- Closes the spiral casing of a small suction fan and carries its motor on the outside.
- Datum: fan axis on the casing's rim; z outward.
- Inside of the casing: radius 33 mm about (2.5, 0), opening to radius 38 about (−2.5, 0) in the quarter with x positive and y negative. The outlet runs to x −38, between y −38 and −12. The wall is 1.7 mm thick at the rim.
- Posts 4.6 mm across end at the rim at (34.1, 15.9), (−19.5, 27.9) and (−5.6, −40).
- Impeller: 54 mm, 15,000 rpm, its back at z −2.1.
- Motor: 28 x 11 mm, 37 g, boss 6 mm across and 1.5 high, M2 threads at (0, ±8), torque up to 10 mN m.
- Pressure inside up to 1.2 kPa. Fine dust.
- 100,000 a year.

The lid's accuracy matters more than its strength: 1.2 kPa on about 4,100 mm² is about 5 N, but the motor it carries has to stand square over the casing's eye. A flat PC-ABS plate 1.8 mm thick is enough.

It follows the spiral and covers the casing's wall. Beneath it a rib 1.2 mm wide and 0.8 mm high fits inside that wall with 0.2 mm of play, centring the motor and making the air's way out longer. The rib is left out at the outlet so that it does not stand in the stream.

The motor's boss sits in a 6.1 mm hole with a small lead-in. Two M2 screws come from inside; their 1.6 mm heads leave 0.5 mm over the spinning impeller, so no taller head may be used. Three round ears over the posts take 2.2 mm screws. The part draws straight out of a two-part mould.

The model, in build123d:

```python
"""Fan lid. Here z = 0 is the underside of the casing; its rim, the brief's datum, lies at z = FAN_H."""

import math
from build123d import *

THIN = 1.8  # wall of the small mouldings
DRAFT = 1
DEEP_DRAFT = 0.6  # on bosses, ribs and wells
PLAY = 0.2
BIG, SMALL = 2.9, 2.2  # thread-forming screws
CLEAR = {BIG: 3.3, SMALL: 2.6}
BOSS = {BIG: 6, SMALL: 4.6}
LEAD_IN = 0.4  # chamfer at the mouth of a bore
SIDES = (1, -1)  # left, right
BRUSH_MOTOR_BOSS = 6
FAN_H = 11.6
FAN_MOTOR_HOLES = 8
VOLUTE_R = 33
VOLUTE_STEP = 2.5
FAN_OUTLET = (-38, -12)
FAN_SCREWS = ((37.6, 25), (34, 125), (40.4, 262))
FOOT = (Align.CENTER, Align.CENTER, Align.MIN)


def polar(r, angle, about=(0, 0)):
    return about[0] + r * math.cos(math.radians(angle)), about[1] + r * math.sin(math.radians(angle))


def pairs(*points):
    """Each point, and its mirror image on the right side."""
    return [(x, side * y) for x, y in points for side in SIDES]


def lean(height, draft=DRAFT):
    return height * math.tan(math.radians(draft))


def drafted(outline, z0, z1, draft=DRAFT):
    """The outline at z0, narrowing toward z1."""
    face = outline.face() if outline.face().normal_at().Z > 0 else -outline.face()
    rise = Vector(0, 0, abs(z1 - z0))
    body = Solid.extrude_taper(face, rise, draft) if draft else Solid.extrude(face, rise)
    return (body if z1 > z0 else body.mirror(Plane.XY)).moved(Location((0, 0, z0)))


def raise_up(outlines, z0, z1, draft=DRAFT, mode=Mode.ADD):
    """One outline, or a list of them."""
    add([drafted(outline, z0, z1, draft) for outline in (outlines if isinstance(outlines, list) else [outlines])], mode=mode)


def pocket(outlines, z0, z1, draft=DRAFT):
    raise_up(outlines, z0, z1, draft, Mode.SUBTRACT)


def posts(places, d, z0, z1, draft=DEEP_DRAFT, mode=Mode.ADD):
    """Round posts from z0 to z1, d across at z1."""
    height = abs(z1 - z0)
    with Locations(*[Location((x, y, z0), (0 if z1 > z0 else 180, 0, 0)) for x, y in places]):
        if draft:
            Cone(d / 2 + lean(height, draft), d / 2, height, align=FOOT, mode=mode)
        else:
            Cylinder(d / 2, height, align=FOOT, mode=mode)


def holes(places, d, z0, z1, draft=0):
    posts(places, d, z0, z1, draft, Mode.SUBTRACT)


def lead_ins(places, d, z, way, size=LEAD_IN):
    """Chamfers at the mouths of holes that go up (way 1) or down (-1) from z."""
    holes(places, d, z, z + way * size, 45)


def volute_outline(grow=0, mouth=0):
    """The spiral opens clockwise to an outlet that points to the rear."""
    r, step, (y0, y1) = VOLUTE_R + grow, VOLUTE_STEP, FAN_OUTLET
    tongue = (step - math.sqrt(r ** 2 - (y1 + grow) ** 2), y1 + grow)
    with BuildSketch() as outline:
        with BuildLine():
            Polyline(tongue, (y0 - mouth, y1 + grow), (y0 - mouth, y0 - grow), (-step, y0 - grow))
            RadiusArc((-step, y0 - grow), (step + r, 0), -(r + 2 * step))
            ThreePointArc((step + r, 0), (step, r), tongue)
        make_face()
    return outline.sketch


FAN_LID_SCREWS = [polar(r, a) for r, a in FAN_SCREWS]

with BuildPart() as lid:
    raise_up(volute_outline(-PLAY, -PLAY), FAN_H, FAN_H - 0.8, 0)
    pocket(volute_outline(-1.4, 2), FAN_H, FAN_H - 0.8, 0)
    raise_up(volute_outline(THIN - 0.1, -PLAY), FAN_H, FAN_H + THIN, 0)
    posts(FAN_LID_SCREWS, BOSS[SMALL] + 0.4, FAN_H, FAN_H + THIN, 0)
    holes(FAN_LID_SCREWS, CLEAR[SMALL], FAN_H, FAN_H + THIN)
    holes([(0, 0)], BRUSH_MOTOR_BOSS + 0.1, FAN_H, FAN_H + THIN)
    lead_ins([(0, 0)], BRUSH_MOTOR_BOSS + 0.1, FAN_H + THIN, -1, 0.3)
    holes(pairs((0, FAN_MOTOR_HOLES)), 2.2, FAN_H, FAN_H + THIN)

result = lid.part
```
